A friction disc in a holding brake must turn with the motor's shaft yet slide freely along it, and this hub joins the two. The shaft's seat is 7.98 across and starts at a shoulder, z = 0; it has a key 2 × 2 × 6 that stands out 0.8, and a circlip groove at z = 7. The disc's body lies from z = -0.2 to 2.4 and moves by a tenth or two; its hole can be shaped to suit the hub. An armature plate that doesn't turn ends 0.4 ahead of the shoulder, and a fixed plate with a 21 mm hole surrounds the hub further back. The disc is assembled first, and the hub is pushed into it blind from the rear. Torque reaches 0.46 N m, speed 4500 rpm. 20,000 hubs a year.

A square drives the disc and lets it slide, and pressing powder gives that square and the keyway in one stroke, with no broaching. Only the bore is ground afterwards, to 8.0, which leaves 0.02 for retaining compound.

The square is 14 across flats with corners of R2. Over its corners it measures 18.1, so it passes the fixed plate's 21 hole with 1.4 a side. It is 7 long, from the shoulder to the circlip, and takes the whole key.

The keyway, 1 deep, points at a corner. There 4.1 of metal remains outside the middle of its floor, and 2.8 at the thinnest, from its corners to the flats; under a flat it would be 2. The key's side carries 0.46 / 0.004 = 115 N on about 4 × 0.8 mm², or 36 MPa.

The front end has a 0.3 chamfer all round, which finds the disc's hole when the hub is pushed in blind. A flat of 0.15 beside the chamfer keeps the punch from having a knife edge.

The part in build123d (millimetres):

```python
"""Brake hub."""

from build123d import *

LEAD_IN = 0.3
PUNCH_LAND = 0.15  # a sintered chamfer ends in this flat
HUB_KEY = (2, 6, 1.2, 1)  # DIN 6885
HUB_AF = 14
HUB_CORNER = 2
HUB_L = 7
HUB_BORE = 8


def turned(points):
    """Half section through the axis, from (radius, z) corners."""
    return Face(Wire.make_polygon([(r, 0, z) for r, z in points]))


def keyway(bore, key):
    """A hub's keyway, toward +x."""
    width, _, _, depth = key
    return Pos((bore / 2 + depth) / 2, 0) * Face.make_rect(bore / 2 + depth, width)


inner, land = HUB_BORE / 2, PUNCH_LAND
with BuildPart() as hub:
    with BuildSketch(Plane.XY.offset(LEAD_IN)):
        RectangleRounded(HUB_AF, HUB_AF, HUB_CORNER, rotation=45)
    extrude(amount=HUB_L - LEAD_IN)
    with BuildSketch(Plane.XY.offset(LEAD_IN)):  # leads it into the disc
        RectangleRounded(HUB_AF - 2 * land, HUB_AF - 2 * land, HUB_CORNER - land, rotation=45)
    extrude(amount=-LEAD_IN, taper=45)
    revolve(turned([(0, 0), (inner + LEAD_IN, 0), (inner, LEAD_IN), (inner, HUB_L), (0, HUB_L)]), Axis.Z, mode=Mode.SUBTRACT)
    extrude(keyway(HUB_BORE, HUB_KEY), HUB_L, mode=Mode.SUBTRACT)

result = hub.part
```
